Drives the rotor of a small oil pump from a floating coupling. Positions in mm from the shaft's driven end:

- −0.5 to 6.5: coupling slot, 4.1 wide and 10 long.
- 14 to 21: rubber lip seal for a 10 mm shaft; its free lip measures 9.7 mm.
- 23.25 to 38.25 and 51.25 to 61.25: bronze bushes, 10 mm bore.
- 38.5 to 51: rotor, turned by a loose 3 x 14 mm cross pin centred at 40.1.
- 65: end of the blind bore.

The shaft is pushed in from the rotor's side, driven end first, through bush and seal. It transmits 0.89 N m either way at about 1300 r/min and bears 149 N of side load at the rotor's middle, in oil. 6,000 a year.

Seal and bushes rub on the shaft for whole shifts, so it is 16MnCr5, turned, case-hardened and ground to 9.96 mm. That gives 0.04 mm of play in the bushes.

The driven end has to pass the lip without cutting it. The first 9 mm are therefore only 9 mm across, under the lip's 9.7 mm, and a cone 1.5 mm long opens the lip up to the journal.

A tang 4 mm thick enters the coupling's slot. Torsion there is about 890 / (0.25 x 8.1 x 16) = 27 MPa, low for this steel, and 0.5 mm radii ease the roots. The tang is 7.5 mm long, so the shoulder stays at least 0.5 mm clear of the coupling.

The cross hole is 3.05 mm, an easy fit for the pin. A length of 63 mm fills the second bush and stops 2 mm short of the bore's end.

The part in CadQuery (millimetres):

```python
"""Pump shaft. The nose is thinner than the journal, so that its tang passes the seal's lip."""

import cadquery as cq

CHAMFER = 0.5
FRONT_H = 18.5
NOSE_Y = -37
NOSE_D = 14.5
TANG_T = 4
TANG_L = 7.5
TANG_ROOT = 0.5
PUMP_NOSE_D = 9
COUPLING_WEB = 3
FLOAT = 0.5
ADAPTER_L = 40.5
BODY_L = 33
POCKET_H = 12.5
JOURNAL_PLAY = 0.04
JOURNAL_D, PUMP_SHAFT_L, PUMP_NOSE_L = 10, 63, 9
PIN_D = 3
PIN_HOLE = 3.05
PIN_PLAY = 0.1
PUMP_SHAFT_Y = NOSE_Y - COUPLING_WEB - 2 * FLOAT
BODY_Y = -FRONT_H - ADAPTER_L
JOINT_Y = BODY_Y - BODY_L
POCKET_Y = JOINT_Y + POCKET_H
PIN_Y = POCKET_Y - PIN_D / 2 - PIN_PLAY


def tang_cheeks():
    """What is milled off a shaft's end at z = 0 to leave a tang."""
    flank = TANG_T / 2
    return (
        cq.Workplane("YZ")
        .moveTo(flank - CHAMFER, 0)
        .lineTo(flank, CHAMFER)
        .lineTo(flank, TANG_L - TANG_ROOT)
        .tangentArcPoint((TANG_ROOT, TANG_ROOT))
        .lineTo(NOSE_D, TANG_L)
        .lineTo(NOSE_D, 0)
        .close()
        .extrude(NOSE_D, both=True)
        .mirror("XZ", union=True)
    )


JOURNAL_R = (JOURNAL_D - JOURNAL_PLAY) / 2
PUMP_SHAFT_PROFILE = [(PUMP_NOSE_D / 2 - CHAMFER, 0), (PUMP_NOSE_D / 2, CHAMFER), (PUMP_NOSE_D / 2, PUMP_NOSE_L), (JOURNAL_R, PUMP_NOSE_L + 1.5),
                      (JOURNAL_R, PUMP_SHAFT_L - CHAMFER), (JOURNAL_R - CHAMFER, PUMP_SHAFT_L)]

pin_hole = (
    cq.Workplane("XZ", origin=(0, 0, PUMP_SHAFT_Y - PIN_Y))
    .circle(PIN_HOLE / 2)
    .extrude(JOURNAL_D, both=True)
)

result = (
    cq.Workplane("XZ")
    .polyline([(0, 0), *PUMP_SHAFT_PROFILE, (0, PUMP_SHAFT_L)])
    .close()
    .revolve(360, (0, 0, 0), (0, 1, 0))
    .cut(tang_cheeks())
    .cut(pin_hole)
)
```
